All cables and air tubes of a small robot arm enter through one removable panel at the back of its cast base.

Positions from the panel's centre, across and up:
- Base: a recess 114 x 84 mm round a window of 92 x 62 mm. The wall has 1.2° of draft, so the recess is 3.9 mm deep at its lower edge and 2.1 mm at its upper. M4 threads at ±51, ±36.
- Power socket at -20, +10: shell 27.8 mm, flange 35 mm square, two M3 x 8 at ±14 on a diagonal.
- Signal socket at +20, +10: shell 22.8 mm, flange 30 mm square, two M3 x 8 at ±11.5 on a diagonal.
- Four air fittings with M5 stems at -36, -25, -14 and -3, all at -19.
- An earth screw, M4, at +36, -19, on bare metal of the inner face.

Socket flanges are 3 mm thick. The window is also the way to the backup cells. Quantity: 100 a year.

With seven fittings to hold, the panel should need no loose nuts behind it. It is therefore a 5 mm plate of aluminium 5052, thick enough to be tapped: an M5 stem gets a full diameter of thread, and an M3 x 8 fills the plate after passing its 3 mm flange.

The plate is 112 x 82 mm and sits in the recess with 1 mm of room all round. It covers the window by 10 mm on each side, where the four M4 screws pass through 4.5 mm holes.

The laser cuts the outline and the 28 and 23 mm socket holes. The small holes are drilled and tapped in a jig. Powder coating follows with the threads, the two socket holes and the earth screw's place on the inner face masked, so that the shells keep their 0.2 mm of play and the lug touches metal. When the cells are due, the robot controller is switched off, then the power plug is drawn and the air shut off and vented. Four screws then free the panel from the base, but its inner plugs, four tubes and earth wire still hold it from behind, and as drawn they have too little slack for it to clear the window. These leads and tubes must be made long enough for the panel to hang beside the window with all of them connected. The cells keep the encoders' count through the signal socket's inner plug, so that plug stays in, and the cells are changed one at a time.

The part in build123d (millimetres):

```python
"""Connector panel, seen from outside. x runs across from its centre and y up from the base's underside, so the panel's centre is at y = 63. The outer face is at z = 5."""

from functools import cache
from typing import NamedTuple
from build123d import *

LEAD = 0.5
PITCH = {3: 0.5, 4: 0.7, 5: 0.8, 6: 1, 8: 1.25, 10: 1.5}
CLEAR = {3: 3.4, 4: 4.5, 5: 5.5, 6: 6.6, 8: 9, 10: 11}
DOWN = (Align.CENTER, Align.CENTER, Align.MAX)


def grid(xs, ys):
    return [(x, y) for y in ys for x in xs]


def both(size):
    return -size, size


class Holes(NamedTuple):
    """Holes that enter a face. kind: drill, tap, ream, or seat (bored, with a lead-in)."""
    face: Plane
    points: list
    d: float
    depth: float
    kind: str = "drill"
    blind: bool = False

    @property
    def places(self):
        return [self.face.location * Pos(x, y) for x, y in self.points]

    @property
    def drilled(self):
        return self.depth + (3 * PITCH[self.d] if self.blind and self.kind == "tap" else 0)


PANEL_Z = 63
PANEL_W = 112
PANEL_H = 82
PANEL_T = 5
PANEL_BOLTS = grid(both(51), (PANEL_Z - 36, PANEL_Z + 36))
POWER_AT, SIGNAL_AT, POWER_D, SIGNAL_D = (-20, 73), (20, 73), 28, 23
PANEL_EARTH_AT = (36, 44)
SOCKET_BOLTS = [(x + d, y + d) for (x, y), size in ((POWER_AT, POWER_D), (SIGNAL_AT, SIGNAL_D)) for d in both(size / 2)]
AIR_AT = [(y, 44) for y in (-36, -25, -14, -3)]


def cut(*groups):
    """Makes each group of holes in the piece that is being built."""
    for holes in groups:
        with Locations(*holes.places):
            Cylinder(holes.d / 2, holes.depth, align=DOWN, mode=Mode.SUBTRACT)
            if holes.drilled > holes.depth:
                Cylinder((holes.d - PITCH[holes.d]) / 2, holes.drilled, align=DOWN, mode=Mode.SUBTRACT)
            if holes.kind == "seat":
                Cone(holes.d / 2, holes.d / 2 + LEAD, LEAD, align=DOWN, mode=Mode.SUBTRACT)


def window(width, start, end, radius=6):
    """Rounded rectangle, centred on x = 0, from start to end along y."""
    with BuildSketch() as outline:
        with Locations((0, (start + end) / 2)):
            RectangleRounded(width, end - start, radius)
    return outline.sketch


def panel_outline(grow=0):
    return window(PANEL_W + 2 * grow, PANEL_Z - PANEL_H / 2 - grow, PANEL_Z + PANEL_H / 2 + grow, 5 + abs(grow) / 2)


PANEL_SCREW_HOLES = Holes(Plane.XY.offset(PANEL_T), PANEL_BOLTS, CLEAR[4], PANEL_T)
PANEL_TAPS = [Holes(Plane.XY.offset(PANEL_T), points, d, PANEL_T, "tap") for points, d in ((AIR_AT, 5), (SOCKET_BOLTS, 3), ([PANEL_EARTH_AT], 4))]


@cache
def make_connector_panel():
    top = Plane.XY.offset(PANEL_T)
    with BuildPart() as panel:
        extrude(panel_outline(), PANEL_T)
        cut(PANEL_SCREW_HOLES, Holes(top, [POWER_AT], POWER_D, PANEL_T), Holes(top, [SIGNAL_AT], SIGNAL_D, PANEL_T), *PANEL_TAPS)
    return panel.part


result = make_connector_panel()
```
